This is the base of one robot finger. It carries the knuckle and the whole screw drive. Datum: knuckle axis; x along it, −y to the palm, z along the finger.

- Finger link: 12 mm between its cheeks, on a 3 mm pin in bushes of 4 mm with 0.3 mm flanges. Its back wall ends at y 5 to 7, z = 9, and must stop 2° past open.
- Coupling bar 3.04 mm thick, on a 2.5 mm pin at (3.3, 4.2).
- Push rod 6.97 mm across, on y = −9; its top end falls to z = −10.5.
- M4 screw on the same axis, with two 4 × 9 × 4 mm thrust bearings and a 4 × 5.5 × 3 mm bush. Thrust 140 N each way, 160 N peak.
- Gearmotor 12 × 36 mm on y = 3, face at z = −52, two M1.6 holes at x = ±4.5.
- Frame plate at y = 10.5, M2 holes at (±3.5, −11.8) and (±4.5, −54); webs 14.1 mm apart.
- A sensor tail 2.5 mm wide passes to the back, through a silicone sleeve of 2.6 × 3.2 mm that keeps it off the metal.
- 600 a year.

One block has to keep knuckle, rod, screw and motor in line, so I mill it from 7075-T6 and ream its seats. It is 14 mm wide, to drop between the webs.

The ears are 11.1 mm wide. With two bush flanges that makes 11.7 in the link's 12, or 0.3 mm of play. A 3.3 mm slot between them takes the bar, and a horn behind them stops the link.

The rod slides in a 7.02 mm bore with 1.7 mm of wall at the front. Below it, a 3 mm web holds the screw's bush. One thrust bearing bears on each side of the web, so it takes push and pull and the motor takes neither. The upper bearing can't pass the 7 mm bore, so it enters through a window in the front.

The motor slides in from the open back and is screwed on from below. Four M2 threads in the back face take the frame's screws. Side windows lighten the guide, and a 3.2 mm hole leads the sensor's tail down.

The part in CadQuery (millimetres):

```python
"""Knuckle fork."""

import math
import cadquery as cq

PRESS = 0.02
LEAD_IN = 0.25
BOND = 0.02
PIN_D = 2.5  # hardened ISO 8734 dowels, m6, pressed into holes reamed under size
PITCH = {1.6: 0.35, 2: 0.4, 2.5: 0.45, 3: 0.5, 4: 0.7, 8: 1, 10: 0.5, 11: 0.5}
CLEAR = {1.6: 1.8, 2: 2.2, 2.5: 2.7, 3: 3.2}
BUSH_D = 4
THRUST_D, THRUST_T, THRUST_ROOM = 9, 4, 9.2  # the screw's two F4-9M thrust bearings, one on each side of the web
OVERRUN = 2  # degrees from the end of a joint's working range to its stop
SEAM_Y = 6.5
KNUCKLE_Y = -4
EAR_W = 11.1
EAR_R = 5
BAR_SLOT = 3.3
ANCHOR = (3.3, 4.2)
ROD_Y = -9
ROD_D = 7
FORK_W, FORK_TOP, FORK_BOTTOM, FORK_NOSE, FORK_CHEEK, LEAD_HOLE_Y = 14, -9.3, -56, 5.2, -22, -1.5
LINK_BACK, LINK_NOTCH = 5, 9  # inside of the link's back wall, and its lower end
FORK_FOOT, STOP_W, STOP_BACK = -43.5, 6.8, 6.8  # the foot holds the thrust bearings; the link's back wall stops on a horn behind the ears
LEAD_HOLE_D = 3.2
FORK_BACK, FORK_WINDOW = SEAM_Y - KNUCKLE_Y, (-42, -22)
MOTOR_Y = 3
MOTOR_FACE = -52
MOTOR_D = 12
MOTOR_L = 36
MOTOR_HOLES = 4.5
FORK_SCREWS = [(-3.5, -11.8), (3.5, -11.8), (-4.5, -54), (4.5, -54)]
THRUST_Z = -52.1
THRUST_WEB = 3
SCREW_BUSH_D = 5.5
SCREW_SEAT = THRUST_Z + THRUST_WEB + THRUST_T
X, Y, Z = cq.Vector(1, 0, 0), cq.Vector(0, 1, 0), cq.Vector(0, 0, 1)


def turned(point, degrees):
    """The point turned anticlockwise."""
    c, s = math.cos(math.radians(degrees)), math.sin(math.radians(degrees))
    return (point[0] * c - point[1] * s, point[0] * s + point[1] * c)


def belt(plane, circles):
    """An outline that runs anticlockwise round circles (x, y, radius), like a belt."""
    runs = []
    for (x0, y0, r0), (x1, y1, r1) in zip(circles, circles[1:] + circles[:1]):
        way = math.atan2(y1 - y0, x1 - x0) + math.asin((r0 - r1) / math.hypot(x1 - x0, y1 - y0))
        u, v = math.sin(way), -math.cos(way)
        runs.append(((x0 + u * r0, y0 + v * r0), (x1 + u * r1, y1 + v * r1)))
    outline = cq.Workplane(plane).moveTo(*runs[0][0])
    for (_, b), (c, _) in zip(runs, runs[1:] + runs[:1]):
        outline = outline.lineTo(*b)
        if math.dist(b, c) > 1e-6:
            outline = outline.tangentArcPoint(c, relative=False)
    return outline.close()


def block(x, y, z):
    """A box from x[0] to x[1], y[0] to y[1] and z[0] to z[1]."""
    return (
        cq.Workplane("XY")
        .box(x[1] - x[0], y[1] - y[0], z[1] - z[0], centered=False)
        .translate((x[0], y[0], z[0]))
    )


def hole(at, way, d, depth, mouth=0, point=False):
    """A hole from `at` along `way`. mouth: the diameter of a 90 degree countersink; point: it ends in the drill's cone."""
    at = cq.Vector(*at)
    tool = cq.Workplane(obj=cq.Solid.makeCylinder(d / 2, depth, at, way))
    if mouth:
        tool = tool.union(cq.Workplane(obj=cq.Solid.makeCone(mouth / 2, d / 2, (mouth - d) / 2, at, way)))
    if point:
        tool = tool.union(cq.Workplane(obj=cq.Solid.makeCone(d / 2, 0, 0.3 * d, at + way * depth, way)))
    return tool


def seat(at, way, d, depth):
    """A reamed hole with its lead-in."""
    return hole(at, way, d, depth, mouth=d + 2 * LEAD_IN)


def tapped(at, way, m, depth):
    """A blind thread, with the tap drill two pitches deeper."""
    return hole(at, way, m, depth).union(hole(at, way, m - PITCH[m], depth + 2 * PITCH[m], point=True))


side, ear, nose, web_top = FORK_W / 2, EAR_W / 2, ROD_Y - FORK_NOSE, THRUST_Z + THRUST_WEB
motor_front = MOTOR_Y - MOTOR_D / 2 - 0.2

fork = block((-side, side), (-4.5, FORK_BACK), (FORK_BOTTOM, FORK_TOP))
fork = fork.union(block((-FORK_NOSE, FORK_NOSE), (nose, -4.5), (FORK_FOOT, FORK_TOP)))
fork = fork.union(block((-side, side), (nose, -4.5), (FORK_BOTTOM, FORK_FOOT)).edges("|Z and <Y").fillet(4.5))
fork = fork.union(
    belt("YZ", [(-EAR_R, FORK_TOP, 0), (6, FORK_TOP, 0), (*ANCHOR, 2.4), (0, 0, EAR_R)]).extrude(ear, both=True)
)
horn = [turned((y, LINK_NOTCH), -OVERRUN) for y in (STOP_BACK, LINK_BACK - 0.7)]
fork = fork.union(
    belt("YZ", [(6, FORK_TOP, 0), (*horn[0], 0), (*horn[1], 0), (0, 0, EAR_R)]).extrude(STOP_W / 2, both=True)
)
fork = fork.cut(block((-BAR_SLOT / 2, BAR_SLOT / 2), (-8, 8), (-6.5, 10)))
fork = fork.cut(seat((ear, 0, 0), -X, BUSH_D, EAR_W))
fork = fork.cut(seat((-ear, 0, 0), X, BUSH_D, 1))
fork = fork.cut(hole((ear, *ANCHOR), -X, PIN_D - PRESS, EAR_W))

# A web with the screw's bush lies between two thrust bearings; the upper one slides in through a window in the front
fork = fork.cut(hole((0, ROD_Y, FORK_TOP), -Z, ROD_D + BOND, FORK_TOP - SCREW_SEAT, mouth=ROD_D + 2 * LEAD_IN))
fork = fork.cut(
    block(
        (-THRUST_D / 2 - 1.6, THRUST_D / 2 + 1.6),
        (nose, ROD_Y + THRUST_ROOM / 2),
        (web_top, SCREW_SEAT + 0.3),
    )
    .edges("|Y")
    .fillet(1.6)
)
fork = fork.cut(seat((0, ROD_Y, FORK_BOTTOM), Z, THRUST_ROOM, THRUST_Z - FORK_BOTTOM))
fork = fork.cut(seat((0, ROD_Y, THRUST_Z), Z, SCREW_BUSH_D, THRUST_WEB))

# The motor slides in from the back
fork = fork.cut(
    block(
        (-MOTOR_D / 2 - 0.1, MOTOR_D / 2 + 0.1),
        (motor_front, FORK_BACK),
        (MOTOR_FACE, MOTOR_FACE + MOTOR_L + 2.5),
    )
    .edges("|Y")
    .fillet(2.5)
)
fork = fork.cut(block((-side, side), (motor_front, FORK_BACK), (MOTOR_FACE, FORK_CHEEK)))
fork = fork.cut(
    cq.Workplane("XY", origin=(0, 0, FORK_BOTTOM))
    .center(0, (MOTOR_Y + FORK_BACK + 3) / 2)
    .slot2D(FORK_BACK + 3 - MOTOR_Y + 4, 4, 90)
    .extrude(MOTOR_FACE - FORK_BOTTOM)
)
for x in ((-side, -FORK_NOSE), (FORK_NOSE, side)):
    fork = fork.cut(block(x, (-5, MOTOR_Y), (FORK_FOOT, FORK_CHEEK)))
fork = fork.cut(
    block((-side, side), (ROD_Y - 1.75, ROD_Y + 1.75), FORK_WINDOW).edges("|X").fillet(1.7)
)  # lightens the guide
fork = fork.cut(hole((0, LEAD_HOLE_Y, 0), -Z, LEAD_HOLE_D, 16))  # way for the sensor's lead
for x in (-MOTOR_HOLES, MOTOR_HOLES):
    fork = fork.cut(hole((x, MOTOR_Y, FORK_BOTTOM), Z, CLEAR[1.6], 6))
    fork = fork.cut(hole((x, MOTOR_Y, FORK_BOTTOM), Z, 3.3, 1.8))
for x, z in FORK_SCREWS:
    fork = fork.cut(tapped((x, FORK_BACK, z), -Y, 2, 3.8))

result = fork
```
